In a robot's face, this part raises and lowers the left side of the upper lip, left as seen from in front of the face. 50 a year. Datum: midway between the eyes, x outward to the left, y to the rear, z up.

- A servo's 10 mm horn, pointing toward the middle, carries it at x = 14, z = -26. Horn face at y = -9, up to 45 N.
- A fixed guide screw stands at x = 14, z = -49.5, its seat also at y = -9.
- Both are M2 screws with 3 mm shoulders 2.5 long and heads 4.5 x 1.6.
- Travel: 3 mm up and 3 mm down.
- It holds the lip's skin by a 4 x 2 mm magnet at x = 11.5, z = -64. The skin's inside is at about y = -21 there, and the skin's own magnet stands 1.8 mm out of it.
- The upper teeth lie in between: below z = -61.5, their front at y = -17.5 in the middle. The finger must never touch them.
- The face shell lies in front of the finger's upper end, its inside at about y = -15.

The horn moves its pin on an arc, but the lip should go straight up and down. So the finger hangs on the horn by a round hole and slides on the guide screw in an upright slot. At 3 mm of travel the pin shifts sideways by only 10 x (1 - cos 17.5°) = 0.46 mm, which leans the finger by about 1°.

The upright is a bar 9 x 5 mm. From z = -42.7 upward its front slopes back, to 3 mm at the top, which keeps it off the face shell. Round both screws it is sunk to a 2 mm web, so the 2.5 mm shoulders leave 0.5 mm of play. The guide screw's head lies inside the bar; the horn screw's stands out of it by 0.4 mm, to y = -13.1, about 2 mm short of the shell. The slot allows 3.4 mm each way.

From there an arm, 4.6 mm high and tapering from 9 to 5 mm in width, runs forward over the teeth, and a round strut drops in front of them. At the lowest point the arm's underside is at z = -60.5, 1 mm above the teeth. The tip is a cup that takes both magnets.

Sintered PA12 makes this bent shape in one piece; the pivot is reamed.

CAD program (FreeCAD, mm):

```python
"""Left upper finger. Here x runs to the right as seen from in front, so the finger lies at negative x; y and z are the brief's."""

import math
import FreeCAD as App
import Part
from FreeCAD import Vector

SKIN_T = 3.5
HEAD_ROWS = [
    (116, 0, 60, 60, 60, 2.0), (116, 19, 42, 60, 84, 2.0), (106, 41, 17, 60, 114, 2.05), (90, 57, -4, 60, 138, 2.1),
    (67, 68, -17, 60, 151, 2.25), (44, 69, -22, 60, 155, 2.4), (22, 68, -24, 60, 154, 2.6), (2, 67, -18, 59, 150, 2.7),
    (-20, 66, -21, 58, 147, 2.4), (-42, 64, -25, 55, 142, 2.1), (-62, 61, -28, 52, 122, 1.85), (-78, 51, -26, 45, 92, 1.8),
    (-90, 41, -22, 34, 70, 1.9), (-100, 31, -26, 19, 46, 2.05), (-110, 16, -16, 2, 19, 2.1), (-110, 0, -1, -1, -1, 2.0)]
BACK_TAPER = (62, 96, 145, 0.085)  # the sides draw in behind the skin: y where it begins, is deepest and ends; share of the width
NOSE_ROWS = [(22, 0, 12, 2), (12, 1, 11, 2), (4, 1.5, 8, 2.2), (-6, 5, 8.5, 2.2), (-16, 8.5, 10, 2), (-26, 12, 10.5, 2.1), (-33, 15.5, 10.5, 2.4),
             (-38, 17, 10.5, 2.7), (-42, 15.5, 10, 2.7), (-46, 11.5, 7.5, 2.4), (-49, 5, 5.5, 2.2), (-51, 1, 5, 2), (-53, 0, 5, 2), (-56, 0, 5, 2)]
SWELLS = [(31, 1, 17, 9.5, -2, 0), (16, -1, 7, 10, -4.5, 0), (32, 16, 20, 8, 1.8, 0.2), (0, 36, 45, 8, -0.7, 0), (38, -24, 16, 13, 2.2, 0.3),
          (36, -13, 14, 6, 1.2, 0), (33, -7.5, 10, 2.4, 0.6, 0), (17, -40, 4.5, 8, -1.6, 0), (26, -52, 8, 11, 1, 0), (25, -68, 4.5, 4.5, -1.6, 0),
          (0, -85.5, 15, 4.2, -2, 0), (0, -97, 15, 8, 1.4, 0), (44, -58, 12, 18, -1.6, 0), (50, -2, 7, 12, 2, 0)]


def faired(rows, each=24):
    """Close rows on the fair curve (a cubic B-spline) that has these control rows."""
    ends = [[2 * p - q for p, q in zip(rows[i], rows[j])] for i, j in ((0, 1), (-1, -2))]
    rows, out = [ends[0], *rows, ends[1]], []
    for k in range(each * (len(rows) - 3) + 1):
        i = min(k // each, len(rows) - 4)
        t = k / each - i
        w = ((1 - t) ** 3, 3 * t**3 - 6 * t * t + 4, -3 * t**3 + 3 * t * t + 3 * t + 1, t**3)
        out.append([sum(f * v for f, v in zip(w, column)) / 6 for column in zip(*rows[i:i + 4])])
    return sorted(out)


def row_at(rows, at):
    """The row at a value of its first column."""
    i = min(max(sum(row[0] < at for row in rows), 1), len(rows) - 1)
    t = min(max((at - rows[i - 1][0]) / (rows[i][0] - rows[i - 1][0]), 0), 1)
    return [p + (q - p) * t for p, q in zip(rows[i - 1][1:], rows[i][1:])]


HEAD = faired(HEAD_ROWS)
NOSE = faired(NOSE_ROWS)


def head_row(z, under):
    """Half width, front, widest line, back and fullness at z, so far under the skin's surface."""
    rows = [(row_at(HEAD, z + under * math.sin(a)), under * math.cos(a)) for a in (math.radians(d) for d in range(-90, 91, 2))]
    front, back = max(r[1] + s for r, s in rows), min(r[3] - s for r, s in rows)
    _, _, mid, _, n = row_at(HEAD, z)
    return min(r[0] - s for r, s in rows), front, min(max(mid, front + 0.3 * (back - front)), front + 0.7 * (back - front)), back, n


def swell(x, z, rows):
    return sum(h * math.exp(-((s * x - cx) / w) ** 2 - ((z - cz - slope * (s * x - cx)) / t) ** 2) for cx, cz, w, t, h, slope in rows for s in ((1, -1) if cx else (1,)))


def face_y(x, y, z, under):
    """Where the plainer features under the skin bring a point of the bare head's front."""
    high, half, square = row_at(NOSE, z - under * (z < -30) * min((-30 - z) / 8, 1))
    nose = high * math.exp(-(abs(x) / (half - 0.55 * under)) ** square)
    return y - nose - swell(x, z, SWELLS)


def drawn_in(y):
    begins, deepest, ends, share = BACK_TAPER
    off = (deepest - y) / (deepest - begins) if y < deepest else (y - deepest) / (ends - deepest)
    return 1 - share * math.cos(min(off, 1) * math.pi / 2) ** 2


def head_point(turn, z, under):
    """The point at height z and at an angle from straight ahead (radians)."""
    half, front, mid, back, n = head_row(z, under)
    s, c = math.sin(turn), math.cos(turn)
    n = n if c > 0 else 2.2 + 0.3 / (1 + math.exp(z / 20))
    r = (abs(s) ** n + abs(c) ** n) ** (-1 / n)
    x, y = half * r * s, mid - r * c * (mid - front if c > 0 else back - mid)
    x *= drawn_in(y)
    share = min(max(c, 0) * 2.5, 1) * min((z - HEAD[0][0] - under) / 8, 1)
    return Vector(x, y + (face_y(x, y, z, under) - y) * share * share * (3 - 2 * share), z)


def on_face(x, z, under):
    """The point of the face's front at x, z."""
    low, high = 0, math.pi / 2
    for _ in range(30):
        middle = (low + high) / 2
        if head_point(middle, z, under).x > abs(x):
            high = middle
        else:
            low = middle
    return Vector(x, head_point(low, z, under).y, z)


HORN_FACE = 12
HORN_R = 10
PIN_D = 3
LINK_T = 2
SHAKE = 0.25
LIP_PLATE, LIP_SERVO = 3, (-24, -26, 1)  # x, z, the way horn and case point
LIP_GUIDE, LIP_TRAVEL, UPPER_LIP_AT = -49.5, 3, (-11.5, -64)
FINGER = (9, 5)
FINGER_ARM = (5, 4.6)
HEAD_POCKET = 5.2
MAGNET_PROUD = 1.8
CUP_PLAY = 0.3
MAGNET = (4, 2)
X = Vector(1, 0, 0)
Y = Vector(0, 1, 0)
Z = Vector(0, 0, 1)


def peg(start, way, length, d):
    """A round boss, or a flat-bottomed hole."""
    return Part.makeCylinder(d / 2, length, start, way)


def bore(start, way, length, d, lead=0.3):
    """A hole with a lead-in at its mouth."""
    return peg(start, way, length, d).fuse(Part.makeCone(d / 2 + lead, d / 2, lead, start, way))


def strut(a, b, d):
    return peg(a, b - a, (b - a).Length, d)


def prism(points, way):
    return Part.Face(Part.makePolygon(points + points[:1])).extrude(way)


def lever(x, y, low, high, width, thick):
    """A round-ended upright bar, from y towards the front."""
    r = width / 2
    a, b = Vector(x - r, y, low), Vector(x - r, y, high)
    c, d = Vector(x + r, y, high), Vector(x + r, y, low)
    outline = Part.Wire([
        Part.LineSegment(a, b).toShape(),
        Part.Arc(b, Vector(x, y, high + r), c).toShape(),
        Part.LineSegment(c, d).toShape(),
        Part.Arc(d, Vector(x, y, low - r), a).toShape(),
    ])
    return Part.Face(outline).extrude(Y * -thick)


def front_anchor(x, z):
    """A skin magnet's place and the way it faces."""
    at = lambda x, z: on_face(x, z, SKIN_T)
    way = (at(x + 1.5, z) - at(x - 1.5, z)).cross(at(x, z + 1.5) - at(x, z - 1.5))
    way.normalize()
    return at(x, z) - way * MAGNET_PROUD, way


def upper_finger():
    """It hangs on a horn at pin, slides on a guide screw, and reaches round the teeth to the lip. Plate and arm bear the servo's peak of 45 N."""
    x, pin = LIP_SERVO[0] + LIP_SERVO[2] * HORN_R, LIP_SERVO[1]
    guide, knee = LIP_GUIDE, LIP_GUIDE - 5.7
    back, (wide, thick), (narrow, high) = LIP_PLATE - HORN_FACE - SHAKE, FINGER, FINGER_ARM
    tip, way = front_anchor(*UPPER_LIP_AT)
    heel, slide = tip - way * 1.4, 2 * LIP_TRAVEL + 0.8

    plate = lever(x, back, guide - slide / 2, pin, wide, thick)
    low = knee - high / 2
    arm = prism([Vector(x - wide / 2, back, low), Vector(x - wide / 2, back - thick, low),
                 Vector(heel.x - narrow / 2, heel.y, low), Vector(heel.x + narrow / 2, heel.y, low),
                 Vector(x + wide / 2, back - thick, low), Vector(x + wide / 2, back, low)], Z * high)
    elbow = peg(Vector(heel.x, heel.y, low), Z, high, narrow)
    leg = strut(Vector(heel.x, heel.y, knee), heel, 4.2)

    # The cup at the end of a lever that holds the skin.
    magnet_d, magnet_high = MAGNET
    cup = peg(tip - way * (magnet_high + 0.9), way, magnet_high + 0.9 + MAGNET_PROUD - 0.25, magnet_d + CUP_PLAY + 2)
    magnet_pocket = peg(tip - way * magnet_high, way, magnet_high + 3, magnet_d + CUP_PLAY)

    body = plate.fuse(arm).fuse(elbow).fuse(leg).fuse(cup).removeSplitter()
    body = body.cut(magnet_pocket)

    side_cut = prism([Vector(-100, back - thick, guide + slide), Vector(-100, back - LINK_T - 1, pin + wide / 2),
                      Vector(-100, back - thick, pin + wide / 2)], X * 200)
    body = body.cut(side_cut)

    seat = Vector(x, back - LINK_T, pin)
    body = body.cut(peg(seat, -Y, 15, HEAD_POCKET))
    body = body.cut(bore(seat, Y, LINK_T, PIN_D, 0.2))
    for under, width, run in ((0, PIN_D + 0.2, slide), (LINK_T, HEAD_POCKET, 2 * LIP_TRAVEL)):
        body = body.cut(lever(x, back - under, guide - run / 2, guide + run / 2, width, thick - under))
    return body.removeSplitter()


result = upper_finger()
Part.show(result)
```
